When a breaker pole interrupts up to 20 kA, hot gas and metal spatter leave its arc chamber upward, past the live line terminal. A baffle across this duct must break up the jet and still let the gas out, or pressure builds up in the case. It must not conduct.

Depths are measured back from the joint between base and cover. The duct is 26.2 mm wide. The cover closes it at the joint, and the flat face of a live copper strap closes it at 30 mm.

Facing grooves in the side walls run back from the joint. Across both, they measure 29 mm at the joint and 28.5 mm at the strap. Each is 2.2 mm wide at the joint and narrows to 1.7 mm. The baffle is dropped in from the front before the cover goes on.

Each breaker has three poles, so 90,000 are needed a year.

The gas needs openings and the spatter needs something to hit, so this is a flat plate with three slots. Each slot is 4.4 × 19 mm. Together they open about 245 mm², roughly a third of the duct.

Vulcanised fibre insulates, and it chars in the heat where a thermoplastic would melt and close the slots. A flat shape can be die-cut from sheet. The webs between the slots are 3.1 mm wide, because thinner ones tear under the die.

The plate is 1.5 mm thick and 28 mm wide, so it still slides freely at the narrow end of the grooves and catches about 0.9 mm of wall on each side. Its 29.9 mm length fills the space between strap and cover, which hold it without any fastener. The slots stop 7.5 mm short of the live strap.

CAD program (CadQuery, mm):

```python
"""Baffle. y runs back from the front face of the case: the joint lies at y = 27, the strap's face at y = 57."""

import cadquery as cq

SEAM = 27
PAD = 57

slots = (
    cq.Workplane("XY")
    .center(0, 40)
    .rarray(7.5, 1, 3, 1)
    .rect(4.4, 19)
    .extrude(1.5)
    .edges("|Z")
    .fillet(1.5)
)

baffle = (
    cq.Workplane("XY")
    .center(0, (SEAM + 0.1 + PAD) / 2)
    .rect(2 * 14, PAD - SEAM - 0.1)
    .extrude(1.5)
    .edges("|Z")
    .fillet(0.5)
    .cut(slots)
)

result = baffle
```
